Please design the rotating disc of a spring-applied holding brake. It is squeezed between a fixed steel plate and a moving one, and must hold 1.27 N m with 176 N of spring force.

It rides on a steel hub: a square of 19 across flats whose corners are rounded to 23 diameter. It has to slide on the hub when the brake is freed, and the two plates then stand only 4.1 apart. Both plates are flat; their bores are 24.5 and 19.

Outside the disc stand three spacers, 4.5 in diameter, on a 22.75 radius. Three M2.5 screws on a 21 radius end 0.2 short of the fixed plate's face, and a long one could stand proud.

The brake holds a shaft at rest and rarely stops it. The surroundings reach 110 °C. Yearly need: 20,000.

The holding torque depends on friction and radius, so the lining should sit as far out as the screws allow. They begin at 19.75 mm radius, so the disc is 39 mm across. Both faces are relieved by 0.4 mm inside 30 mm diameter, which leaves a ring with a 17.3 mm mean radius.

With a friction of 0.35 it holds 2 × 0.35 × 176 × 0.0173 = 2.1 N m, and 1.27 N m down to 0.21. The pressure is 176/488 = 0.36 MPa.

The whole disc is phenolic lining compound, pressed hot, so there is no carrier to bond. Its thickness of 4 mm sets the brake's free gap of 0.1 mm, closer than pressing can hold, so both sides are faced on a lathe.

The hole is 19.08 mm across flats, 0.04 mm clear on each side: enough to slide, with little rattle. It has 0.6° of draft for the press tool.

CAD program (CadQuery, mm):

```python
"""Friction disc."""

import math

import cadquery as cq

DISC_D, DISC_T, LINING_BORE, DISC_RELIEF = 39, 4, 30, 0.4  # the disc runs inside the tips of the brake's screws
HUB_AF = 19
HUB_D = 23
HUB_PLAY = 0.08
HUB_TAPER = 0.6


def profile(points):
    """A closed outline; the points are radius and z of a turned body."""
    return cq.Workplane("XZ").polyline(points).close()


def hub_outline(plane, grow=0):
    """A square with its corners rounded off by a circle, grown outwards on all sides."""
    h = (HUB_AF + HUB_PLAY) / 2 + grow
    r = HUB_D / 2 + HUB_PLAY + grow
    w = math.sqrt(r**2 - h**2)
    m = r / math.sqrt(2)
    return (
        plane.moveTo(h, w)
        .threePointArc((m, m), (w, h))
        .lineTo(-w, h)
        .threePointArc((-m, m), (-h, w))
        .lineTo(-h, -w)
        .threePointArc((-m, -m), (-w, -h))
        .lineTo(w, -h)
        .threePointArc((m, -m), (h, -w))
        .close()
    )


disc = cq.Workplane("XY").circle(DISC_D / 2).extrude(DISC_T, taper=1)
for z, way in ((DISC_RELIEF, -1), (DISC_T - DISC_RELIEF, 1)):
    relief = profile([
        (0, z),
        (LINING_BORE / 2 - DISC_RELIEF, z),
        (LINING_BORE / 2 + 1, z + way * (DISC_RELIEF + 1)),
        (0, z + way * (DISC_RELIEF + 1)),
    ]).revolve(360, (0, 0, 0), (0, 1, 0))
    disc = disc.cut(relief)

hub = hub_outline(cq.Workplane("XY", origin=(0, 0, DISC_RELIEF)))
hub = hub_outline(hub.workplane(offset=DISC_T), DISC_T * math.tan(math.radians(HUB_TAPER))).loft()
disc = disc.cut(hub.rotate((0, 0, 0), (0, 0, 1), 45))

result = disc
```
